Wanted: the piece that ties a ball nut to the hollow rod of an electric leg, and guides both in a tube.

z = 0 is the upper face of the nut's flange.

- Nut body 75 mm across, reaching up. Its 110 mm flange is screwed on from below by eight M10 on a 46.5 mm radius, at 45, 75, 105, 135, 225, 255, 285 and 315°.
- The rod's flange, 166 mm across, seats at z = 60 with a 116 mm spigot, 6 mm deep. Eight M10 pass through from below on 70 mm, from 22.5°.
- Guide tube: 180 mm bore. Guide band: 160 mm inside, 28 mm wide.
- A steel strike cup, 178 mm across with a 110.4 mm bore, seats at z = 0 round the nut's flange, and brings the load from below. The rod's eight M10 pass through it first. Its grease way runs in radially at 0°.
- 29 l/s of air must pass. Strike cup and rod's flange both have 9 mm holes on 72 mm, 7.5° to each side of 45, 90 … 315°.
- Inductive switches must sense it.
- Load: 77 kN from below, and up to 65 kN either way from the nut.
- 12 a year.

Nut, rod and guide band must share one axis, so the nut's bore, the spigot's seat and the band's seat are turned in one chucking. Steel S355 suits the inductive switches and holds the threads.

The lower part is 178 mm across, 1 mm clear of the tube all round. Above it, a 159.9 mm seat, 28.2 mm long, takes the band. The rod's flange closes that seat from above, so the band is captive and needs no glue.

A 36 mm web surrounds the nut and takes its M10 threads, 21 mm deep. Round the nut's 110 mm flange, 65 kN shears it at only 65,000 / (π × 110 × 36) = 5.2 MPa. Above the web, the bore opens to 116 mm for the rod's spigot.

Fourteen 9 mm holes match the neighbours'. Their 890 mm² pass 29 l/s at 33 m/s.

The part in CadQuery (millimetres):

```python
"""Piston."""

import math
import cadquery as cq

PITCH = {3: 0.5, 4: 0.7, 5: 0.8, 6: 1, 8: 1.25, 10: 1.5, 12: 1.75, 16: 2}
CLEAR = {3: 3.4, 4: 4.5, 5: 5.5, 6: 6.6, 8: 9, 10: 11, 12: 13.5, 16: 17.5}
LEAD_IN = 0.8  # chamfer on every spigot, seat and shaft end
NUT_D = 75
NUT_BOLT_R = 46.5
ROD_FLANGE_PILOT = 116
PISTON_D, PISTON_T, PISTON_WEB, PISTON_BOLT_R, BAND_BORE, BAND_W = 178, 60, 36, 70, 160, 28
AIR_HOLE_D, AIR_HOLE_R = 9, 72  # 29 l/s pass the piston at full speed
DAMPER_COUNT = 8


def circle(r, count, start=0):
    """Points on a bolt circle; count may also be the angles."""
    angles = [start + 360 * k / count for k in range(count)] if isinstance(count, int) else count
    return [(r * math.cos(math.radians(a)), r * math.sin(math.radians(a))) for a in angles]


def tapped(d, deep, run_out=4):
    """A tapped hole up from z = 0, drill point included; it is drilled run_out pitches past its thread."""
    core_r = (d - PITCH[d]) / 2
    end = deep + run_out * PITCH[d]
    return (
        cq.Workplane("XZ")
        .polyline([(0, 0), (d / 2, 0), (d / 2, deep), (core_r, deep), (core_r, end), (0, end + 0.6 * core_r)])
        .close()
        .revolve(360, (0, 0, 0), (0, 1, 0))
    )


NUT_SCREWS = circle(NUT_BOLT_R, [side + a for side in (90, 270) for a in (-45, -15, 15, 45)])
PISTON_SCREWS = circle(PISTON_BOLT_R, DAMPER_COUNT, 180 / DAMPER_COUNT)
AIR_HOLES = [point for side in (1, -1) for point in circle(AIR_HOLE_R, DAMPER_COUNT, side * 60 / DAMPER_COUNT)[1:]]  # none beside 0 degrees, where the strike cup has its grease way

piston_r, band_r = PISTON_D / 2, (BAND_BORE - 0.1) / 2
nut_r, pilot_r = NUT_D / 2, ROD_FLANGE_PILOT / 2
shoulder = PISTON_T - BAND_W - 0.2

outside = [
    (piston_r - LEAD_IN, 0),
    (piston_r, LEAD_IN),
    (piston_r, shoulder - LEAD_IN),
    (piston_r - LEAD_IN, shoulder),
    (band_r, shoulder),
    (band_r, PISTON_T - LEAD_IN),
    (band_r - LEAD_IN, PISTON_T),
]
inside = [
    (nut_r + LEAD_IN, 0),
    (nut_r, LEAD_IN),
    (nut_r, PISTON_WEB - LEAD_IN),
    (nut_r + LEAD_IN, PISTON_WEB),
    (pilot_r, PISTON_WEB),
    (pilot_r, PISTON_T - LEAD_IN),
    (pilot_r + LEAD_IN, PISTON_T),
]

body = cq.Workplane("XZ").polyline(outside + inside[::-1]).close().revolve(360, (0, 0, 0), (0, 1, 0))

nut_thread = tapped(10, 21).val()
nut_holes = cq.Workplane("XY").pushPoints(NUT_SCREWS).eachpoint(lambda loc: nut_thread.moved(loc))
screw_holes = cq.Workplane("XY").pushPoints(PISTON_SCREWS).circle(CLEAR[10] / 2).extrude(PISTON_T)
air_holes = cq.Workplane("XY").pushPoints(AIR_HOLES).circle(AIR_HOLE_D / 2).extrude(PISTON_T)

result = body.cut(nut_holes).cut(screw_holes).cut(air_holes)
```
